- The finger piece that selects one of four radio channels on a toy's handset.
- Below it stands a slide switch with a lever 2 x 2, 2.0 high. It moves 6 mm in all, in steps of 2.
- Above it is the face panel: its inside is 1.7 over the switch's top, and it is 2.7 thick. The window, 14.6 x 7.3 with arched ends, is centred over the lever's mid-travel.
- Crumbs should not fall through the window in any of the places.
- About 2 N of finger force along the window. The child must feel and see which way it moves.
- Pushed on by hand before the case is closed; the case may hold it.
- 100,000 a year.

The window must stay shut while the knob moves, so the knob stands on a plate that travels under the panel. The plate's length follows: 14.6 of window + 6 of travel + 0.2 of cover at each end = 21. At 8.6 wide it covers 0.65 on each side. It is 1 thick in a gap of 1.7, with 0.5 under it and 0.2 over it.

The knob is 6.9 square with arched ends. At the end of travel it reaches 3.45 + 3 = 6.45 from the middle, so the switch stops it and not the window. It stands 0.7 over the panel. A cross ridge gives the finger hold, and two sunk arrows show the way.

The lever is pressed into a blind socket, 1.96 square and 1.5 deep, with a bevelled mouth to find it. Moulded ABS makes all this in one piece, with no slides.

CAD program (FreeCAD, mm):

```python
"""Handset slider. z = 0 is the plate's underside, 0.5 over the switch's top; the lever moves along y."""

import math

import FreeCAD as App
import Part
from FreeCAD import Vector

LEAD_IN = 0.3
CHANNEL_SWITCH = (13, 4.4, 4.5, 2, 2, 2, 6, [(x, 0) for x in (-4, -2, 0, 2, 4)])
SLIDER_GAP = 0.5
SLIDER_L = 21
SLIDER_W = 8.6
KNOB_W = 6.9


def centred(length, width, z0, z1):
    return Part.makeBox(length, width, z1 - z0, Vector(-length / 2, -width / 2, z0))


def polygon(points):
    return Part.Face(Part.makePolygon(points + points[:1]))


def barrel_shape(width, y0, y1, bulge0, bulge1, z):
    """Straight sides and arched ends; y0 and y1 are the ends' middles."""
    half = width / 2
    a, b = Vector(-half, y0 + bulge0, z), Vector(half, y0 + bulge0, z)
    c, d = Vector(half, y1 - bulge1, z), Vector(-half, y1 - bulge1, z)
    edges = [
        Part.Arc(a, Vector(0, y0, z), b).toShape(),
        Part.LineSegment(b, c).toShape(),
        Part.Arc(c, Vector(0, y1, z), d).toShape(),
        Part.LineSegment(d, a).toShape(),
    ]
    return Part.Face(Part.Wire(edges))


def drafted_barrel(width, bulge, z0, z1, draft):
    """A barrel as long as it is wide, narrowing upward: drafted sides, with a cone for each arched end."""
    half, height = width / 2, z1 - z0
    lean = height * math.tan(math.radians(draft))
    radius = (half**2 + bulge**2) / (2 * bulge)
    sides = polygon([
        Vector(-half, -width, z0),
        Vector(half, -width, z0),
        Vector(half - lean, -width, z1),
        Vector(-half + lean, -width, z1),
    ]).extrude(Vector(0, 2 * width, 0))
    for y in (radius - half, half - radius):
        sides = sides.common(Part.makeCone(radius, radius - lean, height, Vector(0, y, z0)))
    return sides


top = 4.6

half, lever = KNOB_W / 2, CHANNEL_SWITCH[3] - 0.04
plate = centred(SLIDER_W, SLIDER_L, 0, 1)
knob = drafted_barrel(KNOB_W, 1.2, 1, top - 0.4, draft=1)
ridge = barrel_shape(KNOB_W - 0.4, -0.9, 0.9, 0.4, 0.4, top - 0.4).extrude(Vector(0, 0, 0.4))
slider = plate.fuse(knob).fuse(ridge).removeSplitter()

for way in (-1, 1):
    arrow = polygon([
        Vector(-1.1, way * 1.5, top - 0.6),
        Vector(1.1, way * 1.5, top - 0.6),
        Vector(0, way * 2.6, top - 0.6),
    ])
    # cut up to the knob's top face only
    slider = slider.cut(arrow.extrude(Vector(0, 0, 0.2)))

slider = slider.cut(centred(lever, lever, 0, CHANNEL_SWITCH[5] - SLIDER_GAP))
mouth = [
    e for e in slider.Edges
    if abs(e.CenterOfMass.z) < 0.001
    and max(abs(e.CenterOfMass.x), abs(e.CenterOfMass.y)) < lever / 2 + 0.01
]
slider = slider.makeChamfer(LEAD_IN, mouth)

result = slider
Part.show(result)
```
